Floor of a small greased gear case, on top of a joint's drive housing. Ten a year.

Datum: the drive's axis at the housing's top face; angles from x, heights upward.

- Housing top: ring from 74 to 110 mm diameter. M3 threads at radius 47.5, at 90, 125, 225 and 315 degrees; 3 mm dowels at radius 41, at 125 and 315.
- Reducer: its fixed end rises to 2.5 mm; its spinning input, 34 mm across, passes through.
- Input gear: 49.2 mm across, from height 6.
- Pinion shaft: 27.8 mm from the axis, at 90 degrees. Its lower bearing sits in this part: 7 mm across, 2.5 wide, with an 8.2 by 0.6 mm flange on top. Load 50 N.
- The case's lid stands on this part, located by the same dowels and clamped by the same screws. Its boss is 28 mm wide round the shaft and runs on to x 21.
- Strut and foot of the joint: they stand on the housing's ring too, the foot from x 41 to 53.5, 54 mm wide, and the strut from x -41 to -53.5, 32 mm wide, both centred on y 0.

The bearing must sit true to the gear, and the lid's upper bearing true to this one. So the floor is one milled plate of 6061, and the housing's two dowels pass through it into the lid.

It is 5.5 mm thick, which leaves 0.5 mm under the gear. A recess of 74.5 mm, 3 mm deep, clears the reducer's end by another 0.5 mm. The 2.5 mm left above it is just the bearing's width. The bearing's hole is 0.01 mm under size for a press fit, with a shallow step for the flange. In the middle, a 36 mm hole passes the input with 1 mm all round.

The plate is an 80 mm disc that rests on the housing's ring, with a bulge under the lid's boss. Four arms, 10 mm wide, reach out to the screws, past the strut and the foot. A full disc out to the screws would run into both, and weigh more. Inner corners have a 3.2 mm radius for the cutter.

The model, in build123d:

```python
"""Gear guard. The floor of the swivel's gear case, with the lower bearing of the pinion shaft.

z = 0 lies on the drive's axis, 22 mm below the housing's top face.
"""

from build123d import *

CLEAR = {2: 2.4, 3: 3.4, 4: 4.5, 5: 5.5}
SMALL_DOWEL = (3, 14)
PRESS, SLIP = -0.01, 0.03  # on the diameter of a reamed hole
REDUCER_D = 74
REDUCER_DEPTH = 25.5
MESH = 27.8
SWIVEL_SEAT = -1
HOUSING_TOP = 22
LAY_BEARING = (4, 7, 2.5)
LAY_FLANGE = (8.2, 0.6)
PLATE_D = 80
PLATE_HOLE = 36
PLATE_TOP = 27.5
MOUNT_W = 28
MOUNT_BACK = 21
EARS = (90, 125, 225, 315)
EAR_R = 47.5
EAR_W = 10
DOWEL_EARS = EARS[1::2]
EAR_DOWEL_R = 41
REDUCER_ROOF = SWIVEL_SEAT + REDUCER_DEPTH + 0.5
UP, DOWN = (Align.CENTER, Align.CENTER, Align.MIN), (Align.CENTER, Align.CENTER, Align.MAX)


def ring_of(diameter, count, z=0, start=0):
    return [Rot(0, 0, start + k * 360 / count) * Pos(diameter / 2, 0, z) for k in range(count)]


def bore(d, depth):
    Cylinder(d / 2, depth, align=DOWN, mode=Mode.SUBTRACT)


def inside_corners(sketch):
    face = sketch.face()
    return [corner for corner in face.vertices() if sum(face.is_inside(Vector(corner) + spot.position) for spot in ring_of(0.2, 48, start=1)) > 25]


def ears(z, angles=EARS, radius=EAR_R):
    return [Rot(0, 0, angle) * Pos(radius, 0, z) for angle in angles]


def boss_section(back):
    """The boss of the case's lid, seen along the drive's axis."""
    with BuildSketch() as section:
        with Locations((0, MESH)):
            Circle(MOUNT_W / 2)
            Rectangle(back, MOUNT_W, align=(Align.MIN, Align.CENTER))
    return section.sketch


def case_section(diameter, arms=EARS):
    """A level of the swivel's gear case: a disc, the boss and the arms to its screws."""
    boss = boss_section(MOUNT_BACK)
    with BuildSketch() as section:
        add(boss)
        fillet(section.vertices().sort_by_distance((MOUNT_BACK, EAR_R))[0], 3.5)
        Circle(diameter / 2)
        for spot in ears(0, arms, EAR_R / 2):
            with Locations(spot):
                SlotCenterToCenter(EAR_R, EAR_W)
        fillet(inside_corners(section), 3.2)
    return section.sketch


def ear_holes(top, depth):
    with Locations(*ears(top)):
        bore(CLEAR[3], depth)
    with Locations(*ears(top, DOWEL_EARS, EAR_DOWEL_R)):
        bore(SMALL_DOWEL[0] + SLIP, depth)


plan = case_section(PLATE_D)
with BuildPart() as guard:
    extrude(Pos(0, 0, HOUSING_TOP) * plan, PLATE_TOP - HOUSING_TOP)
    Cylinder(REDUCER_D / 2 + 0.25, REDUCER_ROOF, align=UP, mode=Mode.SUBTRACT)
    Cylinder(PLATE_HOLE / 2, PLATE_TOP, align=UP, mode=Mode.SUBTRACT)
    with Locations((0, MESH, PLATE_TOP)):
        bore(LAY_BEARING[1] + PRESS, LAY_BEARING[2])
        bore(LAY_FLANGE[0] + 0.3, LAY_FLANGE[1])
    ear_holes(PLATE_TOP, PLATE_TOP - HOUSING_TOP)

result = guard.part
```
